A leak probe must sit low in a dry electronics tube, about 4 mm over its floor, to catch the first water. The tube's bore is 203.2 mm, and an equipment tray runs along it with its underside 13 mm below the tube's axis. The tray has two 3.4 mm holes, 60 mm each side of the middle; modules and leads under it take up 90 mm of width and 34 mm of depth. The probe weighs 6 g, is 16 mm high and 10 mm wide, and has M3 screws 14 mm each side of its centre. Along the tube, the next part begins 8 mm from the middle of the bracket's place. Four are needed a year.

From tray to floor is 101.6 − 13 = 88.6 mm. Take off 16 mm for the probe and about 4 mm of gap, and the bracket is 69 mm deep.

The load is next to nothing, so the material is chosen for its surroundings: acetal can't short a loose lead. Cut by laser from 10 mm sheet, it is as thick as the probe is wide and stays 3 mm clear of the next part. That thickness also takes M3 threads in the edges, 8 mm deep, so no feet have to be bent or glued on.

A window 100 mm wide and 40 mm deep, open toward the tray, lets the bracket stand astride modules and leads. It leaves two legs 18 mm wide, with the upper screws in their ends. Below the window the sides slope in to 40 mm, which keeps the corners away from the round wall.

The part in CadQuery (millimetres):

```python
"""Probe bracket. It hangs under a tray, astride what is there, and holds a leak probe down in the bilge. Y runs down from the tray."""

import cadquery as cq

LEAK_PROBE = (20, 10, 16)  # length, width and height; it ends about 4 over the tube's floor
BRACKET_T, BRACKET_H, BRACKET_SHOULDER, BRACKET_WINDOW, BRACKET_SCREW_Y = 10, 69, (68, 45), (100, 40), 60
MODULE_EAR = 8
PITCH = {3: 0.5, 4: 0.7, 5: 0.8, 6: 1, 8: 1.25, 10: 1.5, 12: 1.75}


def tapped(part, plane, points, thread, depth):
    """A thread of that depth; the drill goes three pitches further."""
    pitch = PITCH[thread]
    drill = round(thread - pitch + 0.01, 1)
    return part.copyWorkplane(plane).pushPoints(points).cboreHole(drill, thread, depth, depth + 3 * pitch)


PROBE_EARS = [way * (LEAK_PROBE[0] + MODULE_EAR) / 2 for way in (-1, 1)]

side = [(BRACKET_SHOULDER[0], 0), BRACKET_SHOULDER, (LEAK_PROBE[0], BRACKET_H)]
window = (
    cq.Workplane("XY")
    .rect(BRACKET_WINDOW[0], 2 * BRACKET_WINDOW[1])
    .extrude(BRACKET_T)
    .edges("|Z")
    .fillet(5)
)
bracket = (
    cq.Workplane("XY")
    .polyline(side + [(-x, y) for x, y in side[::-1]])
    .close()
    .extrude(BRACKET_T)
    .cut(window)
)
bracket = tapped(
    bracket, cq.Workplane("XZ"), [(x, BRACKET_T / 2) for x in (-BRACKET_SCREW_Y, BRACKET_SCREW_Y)], 3, 8
)
bracket = tapped(
    bracket, cq.Workplane("ZX", origin=(0, BRACKET_H, 0)), [(BRACKET_T / 2, x) for x in PROBE_EARS], 3, 8
)

result = bracket
```
